Below the blades of a turbomolecular pump, three fixed rings guide gas between smooth discs that drag it along at 48,000 rpm, anticlockwise seen from above; each ring is made as two halves, so 9,000 halves are needed a year. Measured from the ring's seat, one disc's top face lies 0.5 mm below and the next disc's underside 9.5 mm above; the discs are 142 mm across on an 82 mm hub, all one piece, and may shift endways by 0.4 mm. The ring stands in a 160 mm aluminium bore, carries the next ring at 13 mm or a spacer whose 157 mm skirt reaches 2.5 mm down, and is kept from turning by two 3 mm pins, 155 mm apart on the joint line; it works in vacuum at up to 5 mbar and need not survive a rotor seizure.

Gas has to travel inward over the ring, through its eye and outward beneath, so both faces carry grooves.

- **Halves:** the discs are wider than the eye, so a whole ring could not pass them. Each half slides in from the side.
- **Plate:** 9 mm thick, it leaves 0.5 mm to each disc, just more than their 0.4 mm of movement.
- **Grooves:** spiral arcs, twelve to the full circle, 8 mm wide and 3.5 mm deep, leave a 2 mm web. They run inward with the rotor on top and outward with it beneath. A ring channel of the same section joins their outer ends.
- **Eye:** 92 mm across, it leaves a 5 mm passage round the hub.
- **Rim:** it rises to 13 mm to match the disc pitch. Its top 3 mm step in to 156.9 mm, to enter the spacer's skirt. Half-round notches at the ends fit round the pins.

It is milled on both faces from 6061-T6, which expands with the aluminium bore.

The part in OpenSCAD (millimetres):

```openscad
// Drag stator.

$fn = 360;

WIDE_PLAY = 0.05;
KEY_NOTCH = 3.6;
KEY_HOLES = [[-77.5, 0], [77.5, 0]];
INLET_R = 75;
STACK_R = 80;  // bore that centres the stators
DISC_T = 3;
DRAG_GAP = 0.5;
DRAG_T = 9;
DRAG_EYE_R = 46;
GROOVE_W = 8;
GROOVE_DEPTH = 3.5;
// each groove is an arc about a point off the axis
GROOVES = 12;
SPIRAL_R = 57;
SPIRAL_OFFSET = 24;
RIM_R = STACK_R - 0.1;
SPLIT = 0.05;
SKIRT_R = 78.5;
NEST_H = 3;
NEST_R = SKIRT_R - WIDE_PLAY;
DRAG_PITCH = DRAG_T + DISC_T + 2 * DRAG_GAP;
eps = 0.01;

module half_ring(outer, inner) {
    intersection() {
        difference() {
            circle(outer);
            circle(inner);
        }
        translate([-outer - 1, SPLIT]) square([2 * outer + 2, outer + 1]);
    }
}

// Where the middle of a drag groove crosses radius r; it runs inward with the rotor.
function spiral_point(r) =
    let (x = (r ^ 2 - SPIRAL_R ^ 2 + SPIRAL_OFFSET ^ 2) / (2 * SPIRAL_OFFSET))
    [x, sqrt(r ^ 2 - x ^ 2)];

SPIRAL_CENTRE = [SPIRAL_OFFSET, 0];
SPIRAL_ENDS = [
    spiral_point(INLET_R - GROOVE_W / 2 - 0.5),
    spiral_point(DRAG_EYE_R - GROOVE_W / 2 - 0.5)
];

function arc(centre, r, from, to, steps = 48) = [
    for (i = [0:steps])
        let (a = from + (to - from) * i / steps)
        centre + r * [cos(a), sin(a)]
];

function angle_about(centre, p) = atan2(p[1] - centre[1], p[0] - centre[0]);

module spiral_slot() {
    a = angle_about(SPIRAL_CENTRE, SPIRAL_ENDS[0]);
    b = angle_about(SPIRAL_CENTRE, SPIRAL_ENDS[1]);
    w = GROOVE_W / 2;
    polygon(concat(
        arc(SPIRAL_CENTRE, SPIRAL_R + w, a, b),
        [for (i = [1:47]) SPIRAL_ENDS[1] + w * [cos(b + 180 * i / 48), sin(b + 180 * i / 48)]],
        arc(SPIRAL_CENTRE, SPIRAL_R - w, b, a),
        [for (i = [1:47]) SPIRAL_ENDS[0] - w * [cos(a + 180 * i / 48), sin(a + 180 * i / 48)]]
    ));
}

module grooves() {
    difference() {
        circle(INLET_R);
        circle(INLET_R - GROOVE_W);
    }
    for (i = [0:GROOVES - 1])
        rotate(i * 360 / GROOVES) spiral_slot();
}

difference() {
    union() {
        linear_extrude(DRAG_T) half_ring(RIM_R, DRAG_EYE_R);
        linear_extrude(DRAG_PITCH - NEST_H) half_ring(RIM_R, INLET_R);
        linear_extrude(DRAG_PITCH) half_ring(NEST_R, INLET_R);
    }
    // inward on top, outward beneath
    translate([0, 0, DRAG_T - GROOVE_DEPTH])
        linear_extrude(GROOVE_DEPTH + eps) grooves();
    translate([0, 0, -eps])
        linear_extrude(GROOVE_DEPTH + eps) mirror([1, 0]) grooves();
    for (p = KEY_HOLES)
        translate([p[0], p[1], -1])
            cylinder(r = KEY_NOTCH / 2, h = DRAG_PITCH + 2);
}
```
